- A braided cord, 1 mm thick, bends the tip of a prosthetic finger. This part anchors its fixed end and sets its length.
- Pull: up to 410 N. The cord runs off to a drum, 16° off the part's axis in the middle of the adjustment and 21° with the part fully in.
- Anchor point: an aluminium lug 5.5 mm thick and 4.1 mm wide. The cord leaves on its far side, where the part may stand out by 1.1 mm.
- Access: a way 3.2 mm across and 3.2 mm long leads to the near side. A small screwdriver must fit, and nothing may stand out of the way's mouth.
- Adjustment: at least 2.5 mm, without untying the cord.
- The braid must not be cut or knotted.
- Exposed to sweat.
- Yearly need: 160.

The cord has to end inside its own adjuster, because the way is only 3.2 mm across. So I make a hollow M3 screw, 7 mm long, turned from cold-drawn stainless 316.

A socket 1.8 mm wide and 6 mm deep enters from the slotted end. The braid is fanned out in it and potted in epoxy, so there is no knot. The potting stops short of the slot, which leaves 5.2 mm. If the socket's wall took all the pull, it would shear with 410 / (π × 1.8 × 5.2) = 14 MPa. Beside the socket the thread's core has about 1.9 mm², or 212 MPa. With the screw fully in, the cord's side pull of 410 × sin 21.3° = 149 N acts 0.95 mm outside the lug, where the bent cord's line meets the screw's axis. On a section modulus of 0.90 mm³ it adds 149 × 0.95 / 0.90 = 157 MPa, which makes 369 MPa at most. Annealed 303 yields at about 240 MPa, and it pits in sweat. So the steel is cold-drawn 316, ordered with a yield of at least 450 MPa, which is 1.2 times that stress. It also resists pitting better.

The cord leaves through a 1.1 mm hole, whose mouth is a polished round of 0.3 mm radius, out to 1.7 mm. In a plain countersink the slanting cord would bend over the sharp edge where hole and countersink meet, which can cut it. Here it makes its whole bend of up to 21° on the round. The slot is 1 mm wide and 0.8 mm deep and stays free for the blade. The screw can travel 2.8 mm before it stands out of the way. Each turn moves it 0.5 mm and twists the cord once. After setting, the eye at the cord's other end is lifted off its post in the fingertip, to let the twist out.

The model, in build123d:

```python
"""Tendon screw. The tendon's end is fanned out in its socket and potted in epoxy, short of the slot, which stays free for a blade. Cold-drawn stainless 316, with a yield of at least 450 MPa."""

import math
from collections import namedtuple
from build123d import *

Bore = namedtuple("Bore", "at along d depth thread thread_depth sink", defaults=(0, 0, 0))
CORE = {2: 1.6, 2.5: 2.05, 3: 2.5}  # tap drills


def tapped(at, along, size, length, run_out=1.2, sink=0):
    return Bore(at, along, CORE[size], length + run_out, size, length, sink)


RIB_BACK = -2.6
TENDON_LUG = ((-7.8, RIB_BACK), (-9, -3.5), (5.2, 9.3))
TENDON_SEAT = tapped((-5.6, TENDON_LUG[1][0], 7.2), (0, 1, 0), 3, 6.6, 0.8)
TENDON_SCREW_L, TENDON_SCREW_BORE, TENDON_SOCKET, TENDON_SCREW_SLOT = 7, 1.1, (1.8, 6), (1, 0.8)  # the socket's bore and depth


def contour(steps, edge, inside=False):
    """Points (along, radius) of stepped diameters, with the corners that stand out broken by edge."""
    way, points = -1 if inside else 1, []
    for k, (start, end, d) in enumerate(steps):
        for at, inboard, other in ((start, 1, k - 1), (end, -1, k + 1)):
            rise = way * (d - steps[other][2]) / 2 if 0 <= other < len(steps) else 9
            c = min(edge, 0.6 * rise, (end - start) / 3)
            points += [(at, d / 2 - way * c), (at + inboard * c, d / 2)][::inboard] if c > 0 else [(at, d / 2)]
    return points


def turned_outline(steps, bores=(), edge=0.3):
    """The half section of a turned piece, as points (along, radius)."""
    inner = contour(bores, edge, inside=True) if bores else [(steps[0][0], 0)]
    if not bores or bores[-1][1] < steps[-1][1]:
        inner = (inner[:-2] + [(bores[-1][1], bores[-1][2] / 2), (bores[-1][1], 0)] if bores else inner) + [(steps[-1][1], 0)]
    return contour(steps, edge) + inner[::-1]


def half_section(points, axis="X"):
    """The face to revolve, through points (along, radius)."""
    return Face(Wire.make_polygon([(a, r, 0) if axis == "X" else (r, 0, a) for a, r in points]))


def drilled(bores):
    """What the drills, taps and countersinks take out. Threads stand at their major diameter."""
    solids = []
    for b in bores:
        mouth = (b.thread or b.d) / 2
        points = [(-0.5, b.sink / 2 + 0.5), (b.sink / 2 - mouth, mouth)] if b.sink else [(-0.5, mouth)]
        points += [(b.thread_depth, mouth), (b.thread_depth, b.d / 2)] if b.thread else []
        points += [(b.depth, b.d / 2), (b.depth + b.d / 2 / math.tan(math.radians(59)), 0), (-0.5, 0)]
        solids.append(Plane(b.at, z_dir=b.along) * Solid.revolve(half_section(points, "Z"), 360, Axis.Z))
    return solids


TENDON_SCREW_STEPS = [(-TENDON_SCREW_L, 0, TENDON_SEAT.thread)]
TENDON_MOUTH = 0.3  # radius of the polished round that the cord bends over as it leaves

with BuildPart() as screw:
    revolve(half_section(turned_outline(TENDON_SCREW_STEPS, edge=0.25), "Z"), Axis.Z)
    add(drilled([Bore((0, 0, 0), (0, 0, -1), *TENDON_SOCKET), Bore((0, 0, -TENDON_SCREW_L), (0, 0, 1), TENDON_SCREW_BORE, TENDON_SCREW_L / 2)]), mode=Mode.SUBTRACT)
    fillet(screw.edges().filter_by(GeomType.CIRCLE).group_by(Axis.Z)[0].sort_by(SortBy.RADIUS)[0], TENDON_MOUTH)
    Box(2 * TENDON_SEAT.thread, TENDON_SCREW_SLOT[0], 2 * TENDON_SCREW_SLOT[1], mode=Mode.SUBTRACT)

result = screw.part
```
